Please draw the cover round a servo motor's tachometer, which also carries the encoder's adapter. Datum: joint with the rear shield, z rearward, y up.

- Shield: 124 mm bore, 7.5 deep, with an O-ring lead-in, and two screwdriver notches in its joint face.
- Adapter: joint at z 38, 80 mm spigot 7 long, 119 mm across.
- Four M5 screws on 108 mm at 45° pass through the adapter and this part's inside into the shield, and mustn't let water in. Sealing washers lie under their heads.
- Inside: wiring out to 52 mm radius up to z 13; a 19 mm coupling on the axis from z 15.5.
- The coupling's clamp screw, at x 6.5, z 18.7, is turned from below with a 2 mm key after assembly. That way in must close again with an M10 x 1 screw plug, head 14 mm.

Coolant jets; the adapter and encoder weigh under 2 kg. Fitters must be able to part the joints. 3,000 a year.

A light round shell with two concentric fits: die-cast in A380 and turned at both ends. The outside tapers from 130 to 121 mm, which meets the adapter and lets the die open.

The front spigot, 123.92 mm, carries a 2 mm O-ring in a groove 1.5 mm deep, with about 2.4 mm of wall under it. At the rear, an 80 mm bore through an 8.5 mm rim takes the adapter, with a 20° lead-in for its ring. The rest of the end wall is 3.5 mm thick.

The long screws run through the wet joint into the dry room. Each hole therefore has a seat at the rear, 8.8 mm wide and 1.15 mm deep, which squeezes a 1.5 mm O-ring by 23%.

Below the clamp screw the wall is thickened inward to give the M10 x 1 thread 7 mm. A 15 mm spot face seats the plug's washer. Two notches in the rear joint take a screwdriver.

CAD program (FreeCAD, mm):

```python
"""Tacho housing."""

import math
import FreeCAD as App
import Part
from FreeCAD import Vector

STOCK = 0.5  # machining stock on die castings
DRAFT_IN = 3
EDGE = 0.5  # lead-in chamfers
SLIP = 0.08  # play of a spigot, off its diameter
SPIGOT_L, REGISTER_L = 7, 7.5
GROOVE_W = 2.65
GROOVE_DEPTH = 1.5
GROOVE_LAND = 2.2
RING_LEAD = (1.8, 20)  # length and angle of the lead-in that an O-ring passes, ISO 3601-2
PRY_W, PRY_DEPTH, PRY_ANGLES = 8, 1.3, (20, 250)  # two notches for a screwdriver in the rear joint face
CLEARANCE = {2.5: 2.9, 3: 3.4, 4: 4.5, 5: 5.5, 8: 9}
SIZE = 190
HALF = SIZE / 2
HOUSING_END = 350
SHIELD_L = 63
COVER_REGISTER_D = 124
COVER_PCD = 108
COVER_BOSS_W = 11
COVER_Z, COVER_L, COVER_R, COVER_RIM_L = HOUSING_END + SHIELD_L, 38, (64.8, 60.5), 8.5
COVER_ROOM_R, COVER_WALL = (58.2, 56.5), 3.5
ADAPTER_Z = COVER_Z + COVER_L
ADAPTER_R = (55.5, 54.5)
SCREW_RING_SEAT = (8.8, 1.15)
ADAPTER_REGISTER_D = 80
WEB_Z = (2, 6)
ENCODER_SHAFT_L = 10
COUPLING_L = 26
COUPLING_HUB_L = 8
CLAMP_X = 6.5
CLAMP_Z = 3.2
ENCODER_Z = ADAPTER_Z + WEB_Z[1]
COUPLING_Z = ENCODER_Z - ENCODER_SHAFT_L - EDGE + COUPLING_HUB_L - COUPLING_L
ACCESS_Z, ACCESS_SEAT_R, ACCESS_SEAT_D, ACCESS_L, ACCESS_BOSS_W = COUPLING_Z + CLAMP_Z - COVER_Z, 60.5, 15, 7, 16
ACCESS_D = 10
DOWN = Vector(0, 0, -1)
ORIGIN, AXIS_Z = Vector(0, 0, 0), Vector(0, 0, 1)


def tan(angle):
    return math.tan(math.radians(angle))


def polar(r, angle):
    return r * math.cos(math.radians(angle)), r * math.sin(math.radians(angle))


def bolt_circle(pcd, count, start, z):
    return [Vector(*polar(pcd / 2, start + k * 360 / count), z) for k in range(count)]


# the mouths, the direction into the metal, diameter and depth
COVER_HOLES = (bolt_circle(COVER_PCD, 4, 45, COVER_L), DOWN, CLEARANCE[5], COVER_RIM_L)
SCREW_RING_SEATS = (COVER_HOLES[0], DOWN, *SCREW_RING_SEAT)
ACCESS_THREAD = ([Vector(CLAMP_X, -ACCESS_SEAT_R, ACCESS_Z)], Vector(0, 1, 0), ACCESS_D, ACCESS_L + 1)
ACCESS_SEAT = (ACCESS_THREAD[0], Vector(0, -1, 0), ACCESS_SEAT_D, 4)


def spigot(register_d, outer_r, face=0, way=-1):
    """A spigot that stands out from a joint face, from its tip to the face's rim."""
    r, tip = (register_d - SLIP) / 2, face + way * SPIGOT_L
    return [(r - EDGE, tip), (r, tip - way * EDGE), (r, face), (outer_r, face)]


def ring_groove(register_d, face=0, way=-1):
    """Root radius and flanks of the O-ring groove in a spigot."""
    return (register_d / 2 - GROOVE_DEPTH, *sorted((face + way * GROOVE_LAND, face + way * (GROOVE_LAND + GROOVE_W))))


def register(d, face, depth, inner_r, way=-1, lead=0.8, angle=45):
    """A bore with a lead-in and a floor, from its mouth inward."""
    return [(d / 2 + lead * tan(angle), face), (d / 2, face + way * lead), (d / 2, face + way * depth), (inner_r, face + way * depth)]


COVER_SPIGOT = spigot(COVER_REGISTER_D, COVER_R[0] + 2)
COVER_REGISTER = register(ADAPTER_REGISTER_D, COVER_L, REGISTER_L + 2, ADAPTER_REGISTER_D / 2 - 2, -1, *RING_LEAD)


def outline(points, z=0):
    """A closed outline; a third number rounds that corner."""
    corners = [Vector(p[0], p[1], z) for p in points]
    bends = []
    for k, p in enumerate(points):
        corner = corners[k]
        if len(p) == 2:
            bends.append((corner, None, corner))
            continue
        radius = p[2]
        back = (corners[k - 1] - corner).normalize()
        ahead = (corners[(k + 1) % len(corners)] - corner).normalize()
        half = back.getAngle(ahead) / 2
        inward = (back + ahead).normalize()
        bends.append((corner + back * (radius / math.tan(half)),
                      corner + inward * (radius / math.sin(half) - radius),
                      corner + ahead * (radius / math.tan(half))))
    edges = []
    for k, (start, middle, stop) in enumerate(bends):
        edges.append(Part.LineSegment(bends[k - 1][2], start).toShape())
        if middle is not None:
            edges.append(Part.Arc(start, middle, stop).toShape())
    return Part.Wire(edges)


def revolved(points):
    face = Part.Face(outline(points)).rotated(ORIGIN, Vector(1, 0, 0), 90)
    return face.revolve(ORIGIN, AXIS_Z, 360)


def turn_off(part, contour, z):
    """Takes away what lies between a contour and the level z."""
    return part.cut(revolved([*contour, (contour[-1][0], z), (contour[0][0], z)]))


def bore_out(part, contour):
    """Takes away what lies between a contour and the axis."""
    ends = [(0, z) for r, z in (contour[-1], contour[0]) if r]
    return part.cut(revolved([*contour, *ends]))


def groove(part, r, z0, z1):
    return part.cut(revolved([(r, z0), (r + 4, z0), (r + 4, z1), (r, z1)]))


def drill(part, *patterns):
    for at, along, d, depth in patterns:
        for p in at:
            part = part.cut(Part.makeCylinder(d / 2, depth, p, along))
    return part


def radial_slot(r0, r1, width, z):
    """A slot outline along x, its ends centred at r0 and r1."""
    r = width / 2
    return Part.Wire([
        Part.LineSegment(Vector(r0, -r, z), Vector(r1, -r, z)).toShape(),
        Part.Arc(Vector(r1, -r, z), Vector(r1 + r, 0, z), Vector(r1, r, z)).toShape(),
        Part.LineSegment(Vector(r1, r, z), Vector(r0, r, z)).toShape(),
        Part.Arc(Vector(r0, r, z), Vector(r0 - r, 0, z), Vector(r0, -r, z)).toShape(),
    ])


def drafted_slot(r0, r1, width, z, depth, draft):
    """A slot that hangs from the level z and narrows as it goes."""
    return Part.makeLoft([radial_slot(r0, r1, width, z),
                          radial_slot(r0, r1, width - 2 * depth * tan(draft), z - depth)], True, True)


def rounded_plate(width, length, radius, at):
    x, y, z = at
    w, h = width / 2, length / 2
    return outline([(x - w, y - h, radius), (x + w, y - h, radius), (x + w, y + h, radius), (x - w, y + h, radius)], z)


def drafted_plate(width, length, radius, at, depth, draft):
    """A rounded plate that hangs from its place and narrows as it goes."""
    x, y, z = at
    inset = depth * tan(draft)
    return Part.makeLoft([rounded_plate(width, length, radius, at),
                          rounded_plate(width - 2 * inset, length - 2 * inset, radius - inset, (x, y, z - depth))], True, True)


def pry_notches(part, inner_r, face):
    """Cast into a rear joint face, from inner_r outward: one at the side, a little above level, and one underneath."""
    notch = drafted_slot(inner_r + PRY_W / 2, HALF, PRY_W, face + STOCK, PRY_DEPTH + STOCK, 10)
    for angle in PRY_ANGLES:
        part = part.cut(notch.rotated(ORIGIN, AXIS_Z, angle))
    return part


def tacho_housing_casting():
    end, tip, bore_r = COVER_L + STOCK, -SPIGOT_L - STOCK, ADAPTER_REGISTER_D / 2 - STOCK
    shell = revolved([(COVER_ROOM_R[0], tip), (COVER_REGISTER_D / 2 + STOCK, tip), (COVER_REGISTER_D / 2 + 0.8, -STOCK, 0.8), (COVER_R[0], -STOCK),
                      (COVER_R[1], end, 1), (bore_r + 0.2, end), (bore_r - 0.3, COVER_L - COVER_RIM_L), (bore_r + 4, COVER_L - COVER_RIM_L, 1),
                      (bore_r + 4.3, COVER_L - COVER_WALL, 1.5), (COVER_ROOM_R[1], COVER_L - COVER_WALL, 2)])
    limit = Part.makeCylinder(COVER_R[1] - 1.5, 3 * COVER_L, Vector(0, 0, -1.5 * COVER_L))
    boss = drafted_slot(COVER_PCD / 2, COVER_R[1], COVER_BOSS_W + 0.5, COVER_L - 3, COVER_RIM_L - 3, DRAFT_IN).common(limit)
    bosses = [boss.rotated(ORIGIN, AXIS_Z, 45 + k * 90) for k in range(4)]
    # for the plug's thread
    pad = drafted_plate(ACCESS_BOSS_W + 2, 12, 3, (CLAMP_X, ACCESS_L - ACCESS_SEAT_R - 5.3, COVER_L - 3),
                        COVER_L - 3 - ACCESS_Z + ACCESS_BOSS_W / 2, 2).common(limit)
    casting = shell.multiFuse([*bosses, pad]).removeSplitter()
    return pry_notches(casting, ADAPTER_R[0] - 3, COVER_L)


housing = tacho_housing_casting()
housing = turn_off(housing, [(0, -SPIGOT_L), *COVER_SPIGOT], -SPIGOT_L - 2)
housing = groove(housing, *ring_groove(COVER_REGISTER_D))
housing = turn_off(housing, [(0, COVER_L), (COVER_R[0], COVER_L)], COVER_L + 2)
housing = bore_out(housing, COVER_REGISTER)
housing = drill(housing, COVER_HOLES, SCREW_RING_SEATS, ACCESS_SEAT, ACCESS_THREAD)

result = housing.removeSplitter()
Part.show(result)
```
